Cover the tubes in a centrifuge rotor so that a leaking one does not spray the chamber. The cover turns with the rotor at 12,700 rpm.

Heights are from the bench, radii from the axis. In the middle, a knob with a 32.06 mm spigot is pressed in from above; its shoulder rests on the cover at z = 185 and reaches out to a radius of 21.3 mm. A circlip on the spigot holds the cover from below, at z = 184 and out to a radius of 17.8 mm. At the outside, a rubber ring grips the cover's edge, which must be level there, at a radius of 80.5 mm with its top at z = 195. The caps of the outer tubes rise to z = 191.2 at a radius of 75 mm; those of the inner tubes to z = 179.2 at 63 mm.

It is handled daily, wiped with ethanol and autoclaved at 121 °C. Light weight counts, since the user lifts it with the rotor. Yearly requirement: 4,000 pieces.

The cover is a shallow round dish, so it is spun, from 5052-H32 aluminium. This alloy forms well and is stronger than pure aluminium.

Its own spin is the main load in use, though the press fit stresses the rim of the hole more. The edge runs at 1,330 x 0.0805 = 107 m/s. A flat disc with a small hole would see about 0.83 x 2,680 x 107² = 25 MPa, far below the alloy's yield of roughly 190 MPa. The dished shape adds bending, still to be tested, but 1 mm leaves room for it and keeps the part light.

The spigot is 0.06 mm larger than the hole. If the knob did not give at all, it would press on the rim with 0.06 / 32 x 70,000 / 1.41 = 93 MPa and stretch it with 1.08 x 93 = 101 MPa. Together these make 168 MPa by von Mises, which is below yield but not far below. The knob's own give lowers this, and so does spin, which widens the hole.

The middle stays flat out to a radius of 30 mm, which gives the knob's shoulder a full seat. From there the dish climbs 10 mm to a radius of 66 mm and runs level to the edge. Its underside is at z = 194 over the outer caps, so they have 2.8 mm of air.

The centre hole is reamed to 32 mm for the press fit. Anodising protects the surface in use, and the hole is masked to keep its size.

CAD program (build123d, mm):

```python
"""Rotor lid."""

from build123d import *

COVER = [(16, 185), (30, 185), (66, 195), (80.5, 195)]  # top face of the rotor lid


def outline(points):
    """A closed sketch through (x, y) or (x, y, corner radius)."""
    with BuildSketch() as sketch:
        Polygon(*[p[:2] for p in points], align=None)
        for x, y, radius in (p for p in points if len(p) == 3):
            fillet(sketch.vertices().sort_by_distance((x, y, 0))[0], radius)
    return sketch.face()


def revolved(points, mode=Mode.ADD, at=Location()):
    add(at * Solid.revolve(Plane.XZ * outline(points), 360, Axis.Z), mode=mode)


profile = COVER + [(r + shift, z - 1) for (r, z), shift in zip(COVER[::-1], (0, 0.2, 0.2, 0))]

with BuildPart() as part:
    revolved(profile)

result = part.part
```
